Your part links a robot's forearm twist drive to its wrist, 200 a year.

Datum: the twist axis, at that drive's output face; "down" is toward the hand, "out" is away from the body.
- Twist output: 9 mm pilot bore, four M2.5 threads on a 14.5 mm circle, two 2.5 mm dowels on the same circle. The arm's cables come through its middle in a 6 mm bush.
- Wrist pitch drive: axis 76 mm down, pointing out. Housing 50 mm in diameter; its front face lies 26.5 mm out, with a 38 × 0.7 mm spigot and four M2 threads on a 45.5 mm circle.
- Wrist bearing: crossed roller 20 × 36 × 8 mm, axis 147 mm down, outer face 32.5 mm out. A link outside puts up to 1.6 kN on it.
- The moving wrist reaches 25 mm out, but leaves a 48 mm circle free round the bearing.
- A cable junction block, 32 × 18 mm, with holes for two M2.5 screws 24 mm apart, needs a seat between twist face and drive.

With 3 kg in the hand, the twist face sees 12 N m of bending.

The wrist fills the middle of the arm, so the frame has to pass it on the outside. It is one piece of 7075-T6, milled from a block, which keeps the bores of drive and bearing parallel and at their distance.

A 6 mm foot bolts to the twist output. Where the load turns the corner into the side beam, the foot is the weak place: 12 N m on 34 × 6 mm, less two screw holes, makes about 70 MPa. A 4 mm haunch stiffens the corner.

The beam starts 34 mm wide and 16.5 mm deep, and widens downward. Two M2.5 threads in its inner face hold the junction block. Lower down it becomes a collar round the pitch drive, which is screwed on from outside by its front.

At the wrist only a 6 mm ear remains. A boss on its inner side, 46 mm across, gives the 8 mm bearing its full seat and a 1 mm lip behind it. The seat is bored 0.03 mm shallower than the bearing's measured width, since that width varies by more from one bearing to the next. So a clamp ring on eight M2 screws grips the outer ring.

The model, in FreeCAD:

```python
"""Forearm frame. A deep beam from its foot to a collar round the wrist's pitch drive.

x points out and z up. z counts from the shoulder, so the twist face lies at z = -352.
"""

import math
import FreeCAD as App
import Part
from FreeCAD import Vector

FOREARM = -352
WRIST_DRIVE = -428
WRIST = -499
X = Vector(1, 0, 0)
Z = Vector(0, 0, 1)
WAY = {"x": X, "z": Z}
FAR = 2000


def polar(r, angle, centre=(0, 0)):
    return (centre[0] + r * math.cos(math.radians(angle)), centre[1] + r * math.sin(math.radians(angle)))


def circle_of(d, angles, centre=(0, 0)):
    return [polar(d / 2, a, centre) for a in angles]


def evenly(count, start=0):
    return [start + 360 * k / count for k in range(count)]


def shifted(spots, u, v):
    return [(a + u, b + v) for a, b in spots]


def spot_at(axis, level, u, v):
    """The point (u, v) of a sketch across an axis: (y, z) across x, (x, y) across z."""
    return Vector(level, u, v) if axis == "x" else Vector(u, v, level)


def closed(corners):
    """A face from corners, each a list of one point or of the three points of an arc."""
    edges = []
    for this, following in zip(corners, corners[1:] + corners[:1]):
        if len(this) == 3:
            edges.append(Part.Arc(*this).toShape())
        if (following[0] - this[-1]).Length > 1e-5:
            edges.append(Part.LineSegment(this[-1], following[0]).toShape())
    return Part.Face(Part.Wire(edges))


def belt(axis, level, *wheels):
    """The outline round circles (u, v, r), anticlockwise; a zero radius is a corner."""
    normals, corners = [], []
    for a, b in zip(wheels, wheels[1:] + wheels[:1]):
        normals.append(math.degrees(math.atan2(b[1] - a[1], b[0] - a[0]) - math.acos((a[2] - b[2]) / math.dist(a[:2], b[:2]))))
    for k, (u, v, r) in enumerate(wheels):
        start, turn = normals[k - 1], (normals[k] - normals[k - 1]) % 360
        corners.append([spot_at(axis, level, *polar(r, start + turn * f, (u, v))) for f in ((0, 0.5, 1) if r else (0,))])
    return closed(corners)


def disc(d, axis, a, b, u=0, v=0):
    """A round bar along an axis from a to b."""
    return Part.makeCylinder(d / 2, b - a, spot_at(axis, a, u, v), WAY[axis])


def holes(part, spots, d, axis, a=-FAR, b=FAR):
    return part.cut([disc(d, axis, a, b, *p) for p in spots])


CLEAR = {1.6: 1.8, 2: 2.2, 2.5: 2.9, 3: 3.4, 4: 4.5, 5: 5.5, 6: 6.6, 8: 8.4}
SPOT = {1.6: 3.3, 2: 4.2, 2.5: 4.9, 3: 6.1, 4: 7.6, 5: 9.2, 6: 10.7, 8: 14}  # counterbores
KEY_PLAY = 0.03
PILOT_PLAY = 0.08
NIP = 0.03  # the wrist bearing's seat is so much shallower than the bearing's measured width, so that the clamp ring grips its outer ring

# drive E
E_OD = 50  # over the gear housing
E_BARREL = 41  # over the motor housing, the pilot for its bracket
E_OUTPUT = (2.5, 4, 14.5, 9)  # screw, count, bolt circle, pilot bore
E_KEY = 2.5  # diameter of the two dowels that key reducer, hub and link
E_BEARING = (25, 41)  # crossed roller: bore, outside
E_PCD = (E_OD + E_BARREL) / 2
E_ROLLERS = (E_BEARING[0] + E_BEARING[1]) / 2
E_LINK_BORE = E_OUTPUT[3] - 2.6

EAR_X = (26.5, 32.5)
FRAME_IN = 16
FRAME_FOOT = 6
ARM_HALF = 17
WRIST_BEARING = (20, 36, 8, 40)
EAR_R = 23
EAR_BORE = 31
CLAMP_SCREWS = circle_of(42, evenly(8, 22.5))
BEARING_X, EAR_LIP, EAR_SCALLOPS = EAR_X[1] - WRIST_BEARING[2], 1, circle_of(44.4, evenly(8, 22.5))  # the bearing's inner face; the lip stands on a boss, scalloped for the screws' heads
WRIST_JUNCTION_Z = -389
WRIST_JUNCTION_SCREWS = [(-12, 0), (12, 0)]

(x0, x1), seat = EAR_X, WRIST_BEARING[1]

# beam, collar and ear
collar = (0, WRIST_DRIVE, E_OD / 2 + 2.8)
forearm_outline = belt("x", FRAME_IN, (0, WRIST, EAR_R), collar, (ARM_HALF, FOREARM, 0), (-ARM_HALF, FOREARM, 0), collar)
frame = forearm_outline.extrude(X * (x1 - FRAME_IN))
frame = holes(frame, [(0, WRIST_DRIVE)], E_OD + 1, "x", FRAME_IN, x0)
frame = frame.cut(Part.makeBox(x0 - FRAME_IN, 80, WRIST_DRIVE - 28.5 - (WRIST - 40), Vector(FRAME_IN, -40, WRIST - 40)))
frame = frame.fuse(disc(2 * EAR_R, "x", BEARING_X - EAR_LIP, x0, 0, WRIST)).removeSplitter()
frame = holes(frame, shifted(EAR_SCALLOPS, 0, WRIST), 6.6, "x", FRAME_IN, x0)

# foot
foot = belt("z", FOREARM - FRAME_FOOT, (0, 0, ARM_HALF), (FRAME_IN, -ARM_HALF, 0), (FRAME_IN, ARM_HALF, 0)).extrude(Z * FRAME_FOOT)
haunch = Part.makeBox(FRAME_IN - 10, 2 * ARM_HALF, 4, Vector(10, -ARM_HALF, FOREARM - FRAME_FOOT - 4))
frame = frame.fuse(foot).fuse(haunch).removeSplitter()

# output face: pilot, cable bore, holes for screws and dowels
pilot_r = (E_OUTPUT[3] - PILOT_PLAY) / 2
pilot = Part.makeCylinder(pilot_r, 1.6, Vector(0, 0, FOREARM))
pilot = pilot.fuse(Part.makeCone(pilot_r, pilot_r - 0.4, 0.4, Vector(0, 0, FOREARM + 1.6)))
frame = frame.fuse(pilot).removeSplitter()
span = (FOREARM - FRAME_FOOT, FOREARM + 2)
frame = holes(frame, [(0, 0)], E_LINK_BORE, "z", *span)
frame = holes(frame, circle_of(E_OUTPUT[2], evenly(4, 45)), CLEAR[E_OUTPUT[0]], "z", *span)
frame = holes(frame, circle_of(E_OUTPUT[2], (0, 180)), E_KEY + KEY_PLAY, "z", FOREARM - FRAME_FOOT, FOREARM)

# bores of the collar and the ear
frame = holes(frame, [(0, WRIST_DRIVE)], E_ROLLERS + 5.1, "x")
frame = holes(frame, [(0, WRIST)], EAR_BORE, "x")
frame = holes(frame, [(0, WRIST)], seat - 0.01, "x", BEARING_X + NIP, x1)
frame = holes(frame, shifted(CLAMP_SCREWS, 0, WRIST), CLEAR[2], "x")
seat_r = (seat - 0.01) / 2
frame = frame.cut(Part.makeCone(seat_r, seat_r + 0.3, 0.3, Vector(x1 - 0.3, 0, WRIST), X))

# counterbored holes for the drive's screws
mount_spots = circle_of(E_PCD, evenly(4, 45), (0, WRIST_DRIVE))
head = x1 - 2.2
frame = holes(frame, mount_spots, CLEAR[2], "x", head - 4, head + 1)
frame = holes(frame, mount_spots, SPOT[2], "x", head, head + 150)

# blind tapped holes
frame = holes(frame, shifted(WRIST_JUNCTION_SCREWS, 0, WRIST_JUNCTION_Z), 2.5, "x", FRAME_IN, FRAME_IN + 11)

result = frame.removeSplitter()
Part.show(result)
```
